One of these keys stops a toy aircraft's motors, so it must work at every press and never jam. The remote has two alike; plan on 200,000 a year.

Datum is the top of the circuit board. A tactile switch stands there with a round plunger, 3.5 mm in diameter, whose top is 11 mm up. It clicks within 0.25 mm at 1.6 N. The remote's upper shell has a hole over it, 11.1 mm across at its lower end and 11.2 at the face. The collar round the hole ends 11 mm up and is about 13.3 mm across outside. The face is 14.9 mm up.

The key is laid in before the shell closes and mustn't fall out when the remote is turned over. A child finds it by feel.

To avoid jamming, the key sits loose on its switch, with no snap and no spring of its own. It is injection moulded in ABS.

The body is 10.5 mm across and leaves 0.3 mm all round in the hole. Its top stands 2.7 mm above the face, so a thumb finds it. A flange of 12.5 mm lies 0.5 mm under the collar and catches it by 0.7 mm a side; upside down the key drops half a millimetre and stops.

A socket 3.9 mm wide and 1.7 mm deep fits round the plunger and keeps the key centred. A cross of thin ribs above it rests on the plunger's top, so the click comes through without lost travel.

A solid key this thick would sink at the face. A ring-shaped core between socket and skirt leaves a skirt of 1.1 mm and a top of 1.6 mm. With an annular seat on the plunger and only a 2 mm hole above it, the tube inside that core would still be 1.8 to 2 mm thick, more than the top it joins, and the face would sink in a ring over it. So the socket's bore runs on up to the top, 3.9 mm wide at the plunger's top and 3.7 mm at its end. That leaves the tube 1 to 1.15 mm thick, about as thin as the skirt. The ribs of the cross are 0.8 mm thick at the top, half as thick as the top itself, and narrow to 0.7 mm at the plunger, so that they leave the mould.

The model, in CadQuery:

```python
"""Large button. z = 0 lies 2 mm under the top of the circuit board."""

import math

import cadquery as cq

SOCKET_PLAY = 0.2
LARGE_D = 10.5
LARGE_TOP = 19.6
KEY_FLANGE_T = 1.2
KEY_LIFT = 0.5
COLLAR_Z = 13
KEY_FOOT_Z = COLLAR_Z - KEY_LIFT - KEY_FLANGE_T
PANEL_Z, PANEL_T = 0.8, 1.2  # the remote's board
PANEL_TOP = PANEL_Z + PANEL_T

TACT_SWITCH_H = 11  # height of the button's top over the board
TACT_SWITCH_BUTTON = 3.5  # button diameter
d = LARGE_D
top = LARGE_TOP

seat = PANEL_TOP + TACT_SWITCH_H
bore, flange = TACT_SWITCH_BUTTON / 2 + SOCKET_PLAY, KEY_FOOT_Z + KEY_FLANGE_T
side = [(0, top - 1.6), (bore - 0.1, top - 1.6), (bore, seat), (bore, KEY_FOOT_Z + 0.3), (bore + 0.3, KEY_FOOT_Z)]
# cored between socket and skirt
side += [(bore + 0.95, KEY_FOOT_Z), (bore + 1.05, top - 1.8), (d / 2 - 1.2, top - 1.8), (d / 2 - 1.1, KEY_FOOT_Z)]
side += [(d / 2 + 1, KEY_FOOT_Z), (d / 2 + 1, flange), (d / 2, flange), (d / 2 - 0.1, top - 0.3), (0, top)]

cap = (
    cq.Workplane("XZ")
    .polyline(side)
    .close()
    .revolve(360, (0, 0), (0, 1))
    .edges("%CIRCLE")
    .edges(">Z")
    .fillet(0.7)
)

# a cross of thin ribs in the bore rests on the plunger
rib_h = top - 1.5 - seat
draft = 2 * rib_h * math.tan(math.radians(0.5))
rib = (
    cq.Workplane("XY", origin=(0, 0, top - 1.5))
    .rect(2 * bore + 0.8, 0.8)
    .workplane(offset=-rib_h)
    .rect(2 * bore + 0.8 - draft, 0.8 - draft)
    .loft(combine=True)
)
for turn in (0, 90):
    cap = cap.union(rib.rotate((0, 0, 0), (0, 0, 1), turn))

result = cap
```
